- Carries the front seat rail of a folding chair down to the rear foot, crossing another leg on the way. Two per chair, 600 a year.
- Positions are from the crossing pivot with the chair open, x rearward and y up; the floor is at y = -179.
- Fixed in the leg: the centre rung's 18.9 mm tenon at (0, 0) and the rear rung's 14.9 mm tenon at (137, -124), both 22 mm long.
- Turning in the leg: the front rail's 21.5 mm wooden journal at (-179, 171). It presses down and rearward, nearly along the leg.
- The foot carries 410 N, about 240 mm behind the pivot. Its ground contact must reach at least 205 mm behind the pivot, or the chair tips too easily.
- During folding, the chair's back slides over the upper edge of the foot.
- Sideways room: 24 mm. Outdoor use in dry weather.

Oak again gives a light member that can be bored and glued: a 42 × 22 mm leg, routed from a board in a shallow S. The largest moment is at the pivot, 410 N × 240 mm = 98 Nm. Less the 19 mm bore and a rivet hole, the section there has 3,940 mm³, so the stress is 25 MPa.

The foot is cut to a flat sole about 57 mm long that ends 251 mm behind the pivot, well past the 205 mm needed. Its corners are rounded to 8 mm.

The front rail turns in a 22 mm bore. Because it presses along the grain and could start a split, a rivet crosses the leg 20 mm below it. Two more rivets lock the glued rungs. The one near the foot is countersunk in the upper edge, so that the back slides over it without catching. The long edges are rounded to 6 mm.

The part in CadQuery (millimetres):

```python
"""Outer leg, built about the crossing pivot.

x runs parallel to the line from the foot to the front rail, 140 degrees round
from rearward, so y points down and forward. PIVOT, FRONT_AXIS and REAR_FOOT are
(rearward, up) from the floor under the pivot.
"""

from math import atan2, cos, degrees, radians, sin
import cadquery as cq

STOCK = 22
BEARING, BORE, RUNG_BORE = 22, 19, 15
LEG_WIDTH, EDGE_R = 42, 6
PIVOT = cq.Vector(0, 179)
FRONT_AXIS = cq.Vector(-179, 350)
REAR_FOOT = cq.Vector(240, 2)
HEEL_R = 8  # at both ends of the flat sole
OUTER_SLOPE = 129
REAR_RUNG_FROM_FOOT = 116
SPLIT_RIVET_FROM_HEAD = 20
RIVET_D = 5
RIVET_HEAD_D = 8.8
RIVET_HOLE = 5.1


def polar(length, angle):
    return cq.Vector(length * cos(radians(angle)), length * sin(radians(angle)))


def heading(way):
    return degrees(atan2(way.y, way.x))


OUTER_LEAN = heading(FRONT_AXIS - REAR_FOOT)


def leg_arcs(foot, head, slope, lean):
    """A leg's centre line, from the pivot to each end; the grain runs along x."""
    frame = cq.Plane(origin=PIVOT, xDir=polar(1, lean), normal=(0, 0, 1))
    way = polar(1, slope - lean)
    start = cq.Vector(0, 0, 0)
    return (
        cq.Edge.makeTangentArc(start, way * -1, frame.toLocalCoords(foot)),
        cq.Edge.makeTangentArc(start, way, frame.toLocalCoords(head)),
    )


def station(arc, from_end):
    """A place on a leg's centre line, with x along the leg and y across it."""
    u = 1 - from_end / arc.Length()
    return cq.Plane(origin=arc.positionAt(u), xDir=arc.tangentAt(u), normal=(0, 0, 1))


OUTER_ARCS = leg_arcs(REAR_FOOT, FRONT_AXIS, OUTER_SLOPE, OUTER_LEAN)
REAR_RUNG = station(OUTER_ARCS[0], REAR_RUNG_FROM_FOOT)
CENTRE_RUNG = station(OUTER_ARCS[0], OUTER_ARCS[0].Length())
FLOOR = cq.Plane(
    origin=polar(PIVOT.Length, -90 - OUTER_LEAN),
    xDir=(0, 0, 1),
    normal=polar(1, 90 - OUTER_LEAN),
)  # as the outer leg meets it
OUTER_BORES = [
    (REAR_RUNG.origin, RUNG_BORE),
    (cq.Vector(0, 0, 0), BORE),
    (OUTER_ARCS[1].positionAt(1), BEARING),
]
OUTER_RIVETS = [CENTRE_RUNG, station(OUTER_ARCS[1], SPLIT_RIVET_FROM_HEAD)]
FOOT_RIVETS = [REAR_RUNG]  # countersunk


def band(arcs, width):
    """The outline of an even member with round ends."""
    foot, head = arcs
    r = width / 2

    def beside(arc, u, across):
        way = arc.tangentAt(u)
        return arc.positionAt(u) + cq.Vector(-way.y, way.x) * across

    def tip(arc):
        return arc.positionAt(1) + arc.tangentAt(1) * r

    start = beside(foot, 1, r)
    return (
        cq.Workplane("XY", origin=(0, 0, -STOCK / 2))
        .moveTo(start.x, start.y)
        .threePointArc(beside(foot, 0.5, r), beside(foot, 0, r))
        .threePointArc(beside(head, 0.5, -r), beside(head, 1, -r))
        .threePointArc(tip(head), beside(head, 1, r))
        .threePointArc(beside(head, 0.5, r), beside(head, 0, r))
        .threePointArc(beside(foot, 0.5, -r), beside(foot, 1, -r))
        .threePointArc(tip(foot), start)
        .close()
    )


# A flat oak member with a flat sole and rounded edges
leg = (
    band(OUTER_ARCS, LEG_WIDTH)
    .extrude(STOCK)
    .cut(cq.Workplane(FLOOR).rect(1000, 1000).extrude(-100))
)
leg = (
    leg.edges("|Z")
    .filter(lambda e: abs(FLOOR.toLocalCoords(e.Center()).z) < 0.01)
    .fillet(HEEL_R)
)
leg = leg.faces("|Z").edges().fillet(EDGE_R)

# Bores through its faces
for at, d in OUTER_BORES:
    leg = leg.cut(
        cq.Workplane("XY").moveTo(at.x, at.y).circle(d / 2).extrude(STOCK, both=True)
    )

# Rivet holes through its edges
for plane in OUTER_RIVETS + FOOT_RIVETS:
    leg = leg.cut(
        cq.Workplane(plane)
        .transformed(rotate=(-90, 0, 0))
        .circle(RIVET_HOLE / 2)
        .extrude((LEG_WIDTH + RIVET_D) / 2, both=True)
    )

# 90 degree countersinks, open above the rivet's head
for plane in FOOT_RIVETS:
    leg = leg.cut(
        cq.Workplane(plane)
        .moveTo(0, LEG_WIDTH / 2 - RIVET_HEAD_D / 2)
        .lineTo(RIVET_HEAD_D / 2, LEG_WIDTH / 2)
        .lineTo(RIVET_HEAD_D / 2, LEG_WIDTH / 2 + RIVET_D)
        .lineTo(0, LEG_WIDTH / 2 + RIVET_D)
        .close()
        .revolve(360, (0, 0, 0), (0, 1, 0))
    )

result = leg
```
